Reels of solder slide onto a level shaft, 17.9 mm in diameter, and something has to stop them walking off the free end. Design that ring.

Datum is the outer face of the reel, which should keep about 0.2 mm of play. From there 10.8 mm of shaft is left, the last 1 mm of it chamfered. The reel has a flange 55 mm across and a bore of 18.4. It turns slowly; the ring stays still.

The ring is locked and freed by hand, with a stock M3 thumb screw, 10 mm under its neck, whose knurled head is 12 mm across. The head must not touch the turning flange. There is no load beyond an occasional sideways nudge. 200 a year.

Only a nudge acts on it, so handling decides the shape. It is turned and bored from 6061 bar in one chucking, which makes the face square to the bore, then tapped across and anodised.

The 18 mm bore slides on the shaft with 0.1 mm of play. The outside is 30 mm: well over the reel's 18.4 bore, and it leaves a 6 mm wall, two diameters of thread for the M3 screw. The ring is 10 mm long and so ends on the shaft.

The screw is not in the middle but 6.5 mm from the reel's side. Its 12 mm head reaches 6 mm toward the reel, which leaves 0.5 mm to the ring's face and a little more to the flange. The outer rim is chamfered 0.4 mm for the fingers.

CAD program (CadQuery, mm):

```python
"""Spool collar. Origin: on the axis, in the face toward the reel, 0.2 mm out from the reel's own; z points to the shaft's free end."""

import cadquery as cq

LEAD_IN = 0.4  # chamfer of the outer rim, at the end away from the reel
SHAFT_D = 18
COLLAR_SIZE = (30, 10)
COLLAR_SCREW = 6.5

collar = (
    cq.Workplane("XY")
    .circle(COLLAR_SIZE[0] / 2)
    .circle(SHAFT_D / 2)
    .extrude(COLLAR_SIZE[1])
    .faces(">Z")
    .edges(cq.selectors.RadiusNthSelector(-1))
    .chamfer(LEAD_IN)
)

screw_hole = cq.Workplane("YZ", origin=(0, 0, COLLAR_SCREW)).circle(3 / 2).extrude(COLLAR_SIZE[0])

result = collar.cut(screw_hole)
```
